At the back of a toy raptor's open mouth one would see the jaw's crank, so a wall is wanted there that looks like a throat and lets the tongue through. Taking the tongue's pin as datum, x forward and z up, the opening is 14.4 mm wide and runs from z = −5.5 to 12, though the mouth's roof, just in front, hides it above z = 9; slots 1.5 mm wide in the two body shells, with floors 16 mm apart and running from z = −4.55 to 6.55, can hold the wall with its rear face at x = 2.3. The tongue is 7 mm wide, swings up 21° from rest, passes through up to z = 4, and at rest leans its heel forward on the wall's rear face up to z = 5.9; the load is only the tongue's weight, and 200,000 are made a year.

Nothing pulls on this wall, so it needs no fastener: the two shells trap it as they close. It is a 1.4 mm ABS plate, 14.2 mm wide, with a tab on each side that widens it to 15.8 mm inside the slots. It stops 0.3 mm above the bottom of the opening, and 1.5 mm below its top, where the mouth's roof hides the gap.

A notch 7.6 mm wide, open at the bottom, gives the tongue 0.3 mm a side. It ends at z = 4.7, so 1.2 mm of the tongue's heel still finds plate above it. That is the tongue's rest stop.

Three upright ribs on the front, 1.1 mm wide and 1.3 mm high, make it look like flesh. The outer two flank the tongue, and the short middle one stands above the notch. They taper by 2°, so the mould opens straight forward and needs no slides.

The part in build123d (millimetres):

```python
"""Throat. The ribbed wall at the back of the mouth; the tongue swings in its notch.

x is forward and z up, but the origin is the whole toy's: the tongue's pin lies at x = 80.2, z = 97.5.
"""

from build123d import *

THIN_WALL = 1.8
RIB = 1.3
FIT = 0.1  # on each side, between the wall and the shells
GAP = 0.3  # between faces that pass each other
GULLET_Y = 9
GULLET_SILL = 92
THROAT_X, THROAT_PLATE, THROAT_TOP, THROAT_TABS = 82.5, 1.4, 108, (93, 104)
THROAT_RIBS, THROAT_NOTCH = (-4.8, 0, 4.8), 102.2
TONGUE_Y = 3.5

half = GULLET_Y - THIN_WALL - FIT
with BuildPart() as throat:
    with BuildSketch(Plane.YZ.offset(THROAT_X)):
        with Locations((0, (GULLET_SILL + 0.3 + THROAT_TOP) / 2)):
            Rectangle(2 * half, THROAT_TOP - GULLET_SILL - 0.3)
        with Locations((0, sum(THROAT_TABS) / 2)):
            Rectangle(2 * (GULLET_Y - 1 - FIT), THROAT_TABS[1] - THROAT_TABS[0])
        with Locations((0, THROAT_NOTCH)):
            RectangleRounded(2 * (TONGUE_Y + GAP), 15, 1, align=(Align.CENTER, Align.MAX), mode=Mode.SUBTRACT)
    extrude(amount=THROAT_PLATE)
    with BuildSketch(Plane.YZ.offset(THROAT_X + THROAT_PLATE)):
        for y in THROAT_RIBS:
            low = GULLET_SILL + 1 if y else THROAT_NOTCH + 0.5
            with Locations((y, low)):
                Rectangle(1.1, THROAT_TOP - 2.2 - low, align=(Align.CENTER, Align.MIN))
    extrude(amount=RIB, taper=2)

result = throat.part
```
